- A folding side rail stands near the outer edge of a thin sheet deck. This part carries the rail's push from under the deck to the wall beside the load bed.
- Datum: the wall's outer face, at the stiffening rib where the part starts; heights from the deck's level underside.
- The rail foot's load-bearing plate stands 353 mm out from the wall and 46 mm further forward than the start.
- The deck has a downturned lip whose inner face is 373 mm out. Near the wall the underside falls by about 6 mm.
- Load: 1 kN sideways, 174 mm above the datum height.
- The track passes about 135 mm below the datum height.
- One for each side of the vehicle, 100 a year. Water and mud.

To carry the push without bending the deck, the part must lie right under the foot's plate. I therefore run it at a slant of 7.4° from the rib, not square to the wall.

It is an upright plate working on edge, 4 mm thick. Under the foot it is about 46 mm deep. The push acts some 197 mm above the middle of that section: 197 N m over 1.4 cm³ makes about 140 MPa, so S235 will do.

Toward the wall the depth grows to about 90 mm, which gives the weld there more length. The deepest point still clears the track by about 40 mm. The upper edge follows the deck, with a slight fall near the wall, and its outer corner is rounded to fit the bend of the lip.

The laser cuts the outline from flat plate. Both ends are cut square, and the small wedge gap from the slant is filled by the weld.

CAD program (FreeCAD, mm):

```python
"""Front deck bracket. The solid's x runs out from the wall's outer face along the plate, its y up; the deck's level underside lies at y = 886."""

import math
import FreeCAD as App
import Part
from FreeCAD import Vector

SIDES = (-1, 1)
SHEET, SHEET_R = 2, 3
BED_X = 383
DECK_Z, DECK_X, DECK_Y, DECK_LIP = 888, 760, (-925, 1150), 50
DECK_CREASE, DECK_FALL = ((BED_X, -800), (690, DECK_Y[1])), 7.5  # the rear inner corner falls toward the bed
RIB_YS = (-520, -145, 700)
RIB_W = 28
DECK_BRACKET_Z, DECK_BRACKET_T = 790, 4  # under the decks, behind each wall rib; the front and rear ones run out under the rails' feet
POST_Y = 590
POST_X = 788
POST_T = 4
POST_GAP = 56
FOOT_T = 5
FOOT_REACH = 72
POST_WASHER_T = 2
POST_PLAY = 0.7


def polar(radius, angle, centre=(0, 0)):
    return centre[0] + radius * math.cos(math.radians(angle)), centre[1] + radius * math.sin(math.radians(angle))


def heading(a, b):
    return math.degrees(math.atan2(b[1] - a[1], b[0] - a[0]))


def solve(error, low, high):
    rising = error(high) > error(low)
    for _ in range(30):
        middle = (low + high) / 2
        low, high = (low, middle) if (error(middle) > 0) == rising else (middle, high)
    return low


DECK_BRACKET_ROOTS = [(BED_X + SHEET, y + (RIB_W - SHEET) / 2) for y in RIB_YS]
FOOT_INSIDE = POST_GAP / 2 + POST_T + POST_WASHER_T + POST_PLAY
FOOT_SOLES = [((POST_X - FOOT_REACH + DECK_X) / 2, k * POST_Y + FOOT_INSIDE + FOOT_T / 2) for k in SIDES]  # where the rear plate of each foot stands on the deck
DECK_BRACKET_SKEWS = (heading(DECK_BRACKET_ROOTS[0], FOOT_SOLES[0]), 0, heading(DECK_BRACKET_ROOTS[2], FOOT_SOLES[1]))

BEND = SHEET + SHEET_R
CREASE = App.Placement(Vector(*DECK_CREASE[0], DECK_Z), App.Rotation(Vector(0, 0, 1), heading(*DECK_CREASE)))  # x along the crease, y toward the bed


def crease_inward(x, y):
    return CREASE.inverse().multVec(Vector(x, y, DECK_Z)).y


def deck_underside(x, y):
    inward = crease_inward(x, y)
    return DECK_Z - SHEET / math.cos(math.radians(DECK_FALL)) - max(inward, 0) * math.tan(math.radians(DECK_FALL))


n = 0

root, skew, top = DECK_BRACKET_ROOTS[n], DECK_BRACKET_SKEWS[n], DECK_Z - SHEET - 0.1
inner = DECK_BRACKET_T / 2 * math.tan(math.radians(abs(skew)))  # its ends are cut square
outer = (DECK_X - SHEET - root[0]) / math.cos(math.radians(skew)) - inner
faces = [polar(k * DECK_BRACKET_T / 2, skew + 90, root) for k in SIDES]
crease = solve(lambda x: crease_inward(*polar(x, skew, faces[1])), inner, outer)

z = -DECK_BRACKET_T / 2
bend_centre = (outer - BEND, top - BEND)
bend_start, bend_middle, bend_end = [Vector(*polar(BEND, angle, bend_centre), z) for angle in (0, 45, 90)]
corner = Part.Arc(bend_start, bend_middle, bend_end).toShape()
sides = Part.makePolygon([
    bend_end,
    Vector(crease, top, z),
    Vector(inner, min(deck_underside(*polar(inner, skew, start)) for start in faces), z),
    Vector(inner, DECK_BRACKET_Z, z),
    Vector(outer, DECK_Z - DECK_LIP + BEND, z),
    bend_start,
])
face = Part.Face(Part.Wire([corner] + sides.Edges))

result = face.extrude(Vector(0, 0, DECK_BRACKET_T))
Part.show(result)
```
